- Function: the pivot on which a folding chair's seat sticks turn, and from which they hang in links.
- Strung on it, alternately: eleven links 18 mm thick and ten sticks 25 mm thick, with holes of 8 and 9 mm. From one link to the next is 6° on an arc of radius 454 mm, so the outermost links stand 60° apart.
- The row needs 1.5 mm of play at each end, adjustable with ordinary metric spanners.
- The rod is held by two rear legs 325 mm apart. Six sticks between them bring 800 N in an overload; the links pass about half of that to a parallel rod.
- It must spring back afterwards.
- Wet, tannin-rich wood and sea air.
- 200 a year.

Holes of 8 mm leave room for a 6 mm rod, and that size has to carry the bending. Six equal loads between the legs give M = 400 × 325 / 7 = 18.6 N·m, and on a section modulus of 21.2 mm³ that is 875 MPa. A fuller estimate, to be tested, reaches 1,140 MPa. Soft stainless yields near 230 MPa and would stay bent. Hard-drawn stainless spring steel 301, at about 1,200 MPa, springs back, and it resists tannin and salt better than zinc-plated steel.

The rod is rolled to a single radius of 454 mm over 60°. Beyond the middle of each outermost link it runs straight for 22 mm, so that nuts and washers sit square.

Each end has 16 mm of M6 thread. The thread starts 2.7 mm inside the outermost link, which lets the nut follow the wood as it shrinks. A 0.6 mm chamfer helps the nut to start. The cut length is about 520 mm.

CAD program (FreeCAD, mm):

```python
"""Seat hinge rod."""

import FreeCAD as App
import Part
from FreeCAD import Vector

LINK_THICK = 18             # on the seat hinge rod
RADIUS = 454                # axis to the seat hinge rod
STEP = 6                    # degrees from stick to stick, and from link to link
LINK_FAN = [n - 5 for n in range(11)]       # places in steps, near side first
ROD = 6                     # hard-drawn wire, so that it springs back after a sitter
ROD_CHAMFER = 0.6
WASHER_H = 1.6
NUT_H = 5.2
IN_CAP = 5                  # rod inside the dome nut
PLAY = 1.5                  # washer to wood, set by the nut: room for folding and swelling
ROD_END = WASHER_H + NUT_H + IN_CAP

angle = LINK_FAN[-1] * STEP         # half the arc
straight = LINK_THICK / 2 + PLAY    # from the middle of the outermost stick to the washer


def rod_end(side):
    """The washer's seat on a rod, z pointing outward."""
    return (App.Placement(Vector(0, 0, RADIUS), App.Rotation(Vector(1, 0, 0), side * angle))
            * App.Placement(Vector(0, side * straight, -RADIUS), App.Rotation(Vector(1, 0, 0), -side * 90)))


def rod_point(side, out):
    """A point on the rod's centre line."""
    return rod_end(side).multVec(Vector(0, 0, out))


near_end = rod_point(-1, ROD_END)
near_bend = rod_point(-1, -straight)
far_bend = rod_point(1, -straight)
far_end = rod_point(1, ROD_END)
path = Part.Wire([
    Part.LineSegment(near_end, near_bend).toShape(),
    Part.Arc(near_bend, Vector(0, 0, 0), far_bend).toShape(),
    Part.LineSegment(far_bend, far_end).toShape(),
])

profile = Part.Wire([Part.Circle(near_end, near_end - near_bend, ROD / 2).toShape()])
rod = path.makePipeShell([profile], True, False)

end_edges = [edge for face in rod.Faces if isinstance(face.Surface, Part.Plane) for edge in face.Edges]
result = rod.makeChamfer(ROD_CHAMFER, end_edges)

Part.show(result)
```
